- Ties two parallel cross tubes together under a drone, beside its legs, so that they stay 200 mm apart and level. 120 a year.
- Tubes: 22 mm outside, straying up to 0.15 mm, painted aluminium, with their axes 200 mm apart.
- Along the tubes, the leg fittings' end faces lie on one side. The battery box's wall is 121 mm further in.
- It goes on over the tubes' open ends, before the legs. Nothing has to come apart again.
- A slung load of 1,100 N can swing 20 degrees from one tube toward the other, which pulls with 376 N. At worst one tube passes all of that to the other through two of these pieces, so 188 N each.
- Dust, rain and rough handling in the field.

A flat bar with an eye at each end does this job, so it is cut by laser from 10 mm sheet of 6061-T6, outline and holes in one setting. That also fixes the 200 mm between the tubes, whatever the assembler does.

The eyes are 32 mm across with 22.3 mm holes, which leaves 0.3 mm for glue round a tube that strays 0.15. The pull runs across the tube and presses it toward one side of the eye, so 188 N on 22 x 10 mm makes 0.9 MPa, which is little for the glue. On paint the glue would hold no better than the paint does, and a thick tube with paint on it might not go in. So the eyes are masked before painting, and so are the tubes, from their ends to the rail's inner face. Nothing has to come apart, so no screws weaken the tubes.

Between the eyes the bar is 14 mm wide. Over 140 mm² the pull is only 1.3 MPa, so strength doesn't set this section. Fillets of 12 mm run the bar into the eyes. The rail sits against the leg fittings and takes 10 of the 121 mm up to the battery box.

The model, in CadQuery:

```python
"""Side rail."""

import cadquery as cq

BOND_PLAY = 0.3
LEG_Y = 100
RAIL_D = 22
SIDE_RAIL_T, SIDE_RAIL_H, SIDE_RAIL_EYE = 10, 14, 32

eyes = [(0, -LEG_Y), (0, LEG_Y)]

rail = (
    cq.Workplane("XY")
    .rect(SIDE_RAIL_H, 2 * LEG_Y)
    .extrude(SIDE_RAIL_T)
    .pushPoints(eyes)
    .circle(SIDE_RAIL_EYE / 2)
    .extrude(SIDE_RAIL_T)
    .edges("|Z")
    .filter(lambda e: abs(e.Center().x) < SIDE_RAIL_H)
    .fillet(12)
    .faces(">Z")
    .workplane(origin=(0, 0, SIDE_RAIL_T))
    .pushPoints(eyes)
    .hole(RAIL_D + BOND_PLAY)
)

result = rail
```
